Design the plate that holds the bearing pair of a gantry's upright ball screw in its block. We need 300 a year, one in each gantry.

Origin: the screw's axis; x across, y toward the lid, mm.

- Outer ring: 22 across, standing 0.6 proud of the block. Only this ring may be touched; seal and inner ring lie inside 16.
- Block: M3 threads at (±15.5, ±7), 8 deep.
- A switch lead, up to 4 thick, leaves the block at (16, 0).
- Space: walls at x ±23, floor at y −29, lid at y 19; beyond x ±21 the lid's lips hang down to y 16.
- A locknut turns in front, 5 from the ring's face.

The screw pushes the bearings toward the plate with up to 2,100 N. Clamp them with at least 3 kN, so that they never lift.

Because the ring stands proud, the plate bridges a gap and bends when it is tightened; that decides both material and height. Four M3 at 0.5 N m give about 0.5 / (0.2 × 0.003) = 830 N each, 3.3 kN together.

The weakest section runs through the bore, where 36 − 17 = 19 mm of height remains. Each side's 1,670 N acts about 9.4 mm beyond the ring's reaction: 15,700 / (19 × 4² / 6) = 310 MPa. S355 holds that with little to spare; 6061-T6 aluminium would yield. So the plate is 36 mm high, 1 mm short of the lid, and 4 mm thick, which leaves 1 mm to the locknut.

The 17 mm bore leaves 2.5 mm of the ring to press on. A 4.5 mm hole passes the switch's lead.

It is flat, 43 mm wide with 8 mm corners, so it is laser-cut, tumbled and blackened.

CAD program (build123d, mm):

```python
"""Z retainer."""

from collections import namedtuple
from dataclasses import dataclass
from build123d import *

Z_LENGTH = 344
NARROW = 31
SEAT = 7
LID_UNDER = 55
MOTOR_SHAFT_L = 30
HUB_L = 11
JAW_GAP = 13
SWITCH_D = 5
SWITCH_PITCH = 0.5
CLEAR = {2: 2.4, 3: 3.4, 4: 4.5, 5: 5.5}
Bearing = namedtuple("Bearing", "bore outside width")
B698 = Bearing(8, 19, 6)
B708 = Bearing(8, 22, 7)
Nut = namedtuple("Nut", "d length flange flats flange_t circle screw used oil oil_angle")  # bodies, flanges and hole patterns of SFU1610 and SFU1205


@dataclass(frozen=True)
class ScrewModule:
    name: str
    half: float
    length: float
    axis: float
    d: float
    lead: float
    nut: Nut
    fixed: Bearing
    floating: Bearing
    tail: float
    locknut: float
    rails: tuple
    rail_start: float
    rail_length: float
    blocks: tuple
    block_half: float
    retainer: tuple
    buffer_y: float
    lid_y: float
    mounts: tuple
    pins: tuple
    block_face: float
    plate_t: float
    spacer: float

    @property
    def motor_face(self):
        return self.length + self.plate_t + self.spacer

    @property
    def coupling(self):
        return self.motor_face - MOTOR_SHAFT_L - JAW_GAP - HUB_L

    @property
    def block_t(self):
        return 2 * self.fixed.width + 4

    @property
    def thread_end(self):
        return self.block_face + COLLAR_L + self.locknut + 1


COLLAR_L = 5
RETAINER_T = 4
RETAINER_R = 8
RETAINER_GAP = 1
Z = ScrewModule("Z", NARROW, Z_LENGTH, 36, d=12, lead=5, nut=Nut(22, 27, 42, 30, 8, 32, 4, (45, 135, 225, 315), 19, 0), fixed=B708, floating=B698, tail=6, locknut=6,
                rails=(0,), rail_start=30, rail_length=245, blocks=(-14, 32), block_half=20, retainer=(15.5, 7), buffer_y=-16, lid_y=10,
                mounts=(57, 117), pins=(73, 101), block_face=296, plate_t=18, spacer=0)
BOTH = (-1, 1)


def retainer_screws(m):
    return [(a * m.retainer[0], b * m.retainer[1]) for a in BOTH for b in BOTH]


def retainer_size(m):
    """Width, height and bore: it is as high as floor and lid allow, and bears on the outer rings only."""
    return 2 * m.retainer[0] + 12, 2 * (min(m.axis - SEAT, LID_UNDER - m.axis) - RETAINER_GAP), m.fixed.outside - 5


m = Z

w, h, bore = retainer_size(m)
with BuildPart() as plate:
    with BuildSketch():
        RectangleRounded(w, h, RETAINER_R)
        Circle(bore / 2, mode=Mode.SUBTRACT)
        with Locations(retainer_screws(m)):
            Circle(CLEAR[3] / 2, mode=Mode.SUBTRACT)
        if m is Z:  # the switch's lead passes through
            with Locations((-m.buffer_y, 0)):
                Circle((SWITCH_D - SWITCH_PITCH) / 2, mode=Mode.SUBTRACT)
    extrude(amount=RETAINER_T)

result = plate.part
```
